We need the plate that carries the power-factor capacitors in a 400 V switchboard. Datum: x from the middle of the 725 mm bay, y rearward from the frame's front, z from the floor.

- Struts: faces at x -317 and +321, screw holes at y 400, z 479 and 1,914. The right one varies by the welded frame's tolerance.
- Devices stand on y 370: a shelf 580 wide at z 380 with four 2.2 kg cans, rails at z 900 and 1,120, and a breaker with M5 screws at x -17.5, z 1,435 and x 17.5, z 1,325.
- Three cables, 35 apart, pass rearward at z 1,562.5.
- Wires are tied to the plate's front: a conduit along z 1,875 at x -260, -130, 0, 130 and 260, a cable down x 200 at z 1,790, 1,420 and 1,050, and the cans' wires at z 680, x -210, -70, 70 and 210.
- Live bars lie behind, from y 480, z 1,430 to 1,880. Steel keeps 14 mm away. No finger may reach them from the front, or from the right-hand bay below its screen at z 1,399. Left of x -320 and right of x 317, screens at about y 460 already guard them; the rear panel is at y 600.
- Front opening: 645 wide, z 45 to 1,955. Roof deck: z 1,998.

200 a year.

The plate has to carry the capacitor bank and also guard the bars behind it, so I make it one wide channel from z 300 to 1,990. It is folded from 2 mm galvanised steel, which needs no paint, so the shelf and rails can be spot welded to it.

It is 634 wide and passes the 645 opening. It goes in low and is then lifted behind the top rim. The left flange has 6.5 holes and is drawn tight to its strut. The right one has 8.5 holes for shoulder screws, because that strut stands about 4 mm away.

The flanges end at y 462, 18 mm before the bars. From z 380 to 1,396 the right flange runs on to y 594 and shuts the way in from the next bay.

The breaker's M5 threads sit in extruded collars, which give 3.8 mm of thread instead of 2. One window, 110 x 30, passes all three phases together, so no steel ring closes round a single phase and heats up.

The part in FreeCAD (millimetres):

```python
"""Capacitor plate. y = 0 is its front face, 370 behind the frame's front; x and z are as in the brief."""

import FreeCAD as App
import Part
from FreeCAD import Vector

DEPTH = 600
PLATE_BAY = 725
THICK = 2
CLEAR = 6.5
SHOULDER_CLEAR = 8.5
COLLAR_THREAD, COLLAR = 5, 1.8  # M5 in an extruded collar of this height
STRUT_REACH = 45.5
STRUT_HOLE_DROP = 16
MAIN_Z = 1655
MAIN_PITCH = 185
TAP_X = 0
TAP_Z = MAIN_Z - MAIN_PITCH / 2
BAR_SCREEN_Z = (1400, 1990)
CELL_Y = (15, 462)
CELL_STRUTS = (495, 1930)
BREAKER_PITCH, BREAKER_HOLES = 35, 110
PLATE_Y, PLATE_Z, PLATE_SCREW_Y = 370, (300, 1990), 400
CAPACITOR_BREAKER_Z = 1380
CAPACITOR_Z = 380
CAPACITOR_X = (-210, -70, 70, 210)
TIE_SLOT, TIE_PITCH = (6, 3), 9  # a cable tie goes through two such slots
TAP_WINDOW = (110, 30)  # for the cables from the bars
TRUNK_Z = 1875
TRUNK_TIES = (-260, -130, 0, 130, 260)
COIL_X = 200
COIL_TIES = (1790, 1420, 1050)
STEP_TIE_Z = 680

Y = Vector(0, 1, 0)


def block(x, y, z):
    return Part.makeBox(x[1] - x[0], y[1] - y[0], z[1] - z[0], Vector(x[0], y[0], z[0]))


def both(size, middle=0):
    return middle - size / 2, middle + size / 2


def grid(us, vs):
    return [(u, v) for u in us for v in vs]


def rounded_block(half, y, r):
    """As high as the plate, with its two upright edges at the low y rounded."""
    box = block((-half, half), y, PLATE_Z)
    edges = [e for e in box.Edges
             if e.BoundBox.ZLength > 1 and abs(e.CenterOfMass.y - y[0]) < 0.01]
    return box.makeFillet(r, edges)


def tie_slots(spots, along):
    """For a cable tie at each spot, where the wires run along that axis."""
    slots = []
    for x, z in spots:
        for aside in both(TIE_PITCH):
            if along == "x":
                wide, high = TIE_SLOT
                u, v = x, z + aside
            else:
                high, wide = TIE_SLOT
                u, v = x + aside, z
            slots.append(block(both(wide, u), (0, THICK), both(high, v)))
    return slots


half = PLATE_BAY / 2 - STRUT_REACH  # to the outside of the flanges
edge = CELL_Y[1] - PLATE_Y

# The inside radius of the bends is THICK
plate = rounded_block(half, (0, edge), 2 * THICK)
plate = plate.cut(rounded_block(half - THICK, (THICK, edge + 10), THICK))

# Carries the plate's flange on to the rear, under the bar screen
wall = block((half - THICK, half),
             (edge, DEPTH - 3 * THICK - PLATE_Y),
             (CAPACITOR_Z, BAR_SCREEN_Z[0] - 2 * THICK))

# Two breaker screws, on a diagonal, in collars extruded and tapped behind the plate
screws = [(-BREAKER_PITCH / 2, CAPACITOR_BREAKER_Z + BREAKER_HOLES / 2),
          (BREAKER_PITCH / 2, CAPACITOR_BREAKER_Z - BREAKER_HOLES / 2)]
collars = [Part.makeCylinder((COLLAR_THREAD + THICK) / 2, COLLAR, Vector(x, THICK, z), Y)
           for x, z in screws]
plate = plate.multiFuse([wall] + collars).removeSplitter()

cuts = [Part.makeCylinder(COLLAR_THREAD / 2, THICK + COLLAR, Vector(x, 0, z), Y)
        for x, z in screws]

for side, d in ((-1, CLEAR), (1, SHOULDER_CLEAR)):
    for z in CELL_STRUTS:
        cuts.append(Part.makeCylinder(d / 2, PLATE_BAY,
                                      Vector(0, PLATE_SCREW_Y - PLATE_Y, z - STRUT_HOLE_DROP),
                                      Vector(side, 0, 0)))

window = block(both(TAP_WINDOW[0], TAP_X), (0, THICK), both(TAP_WINDOW[1], TAP_Z))
cuts.append(window.makeFillet(6, [e for e in window.Edges if e.BoundBox.YLength > 1]))

cuts += tie_slots(grid(TRUNK_TIES, [TRUNK_Z]), "x")
cuts += tie_slots(grid([COIL_X], COIL_TIES) + grid(CAPACITOR_X, [STEP_TIE_Z]), "z")

result = plate.cut(cuts)
Part.show(result)
```
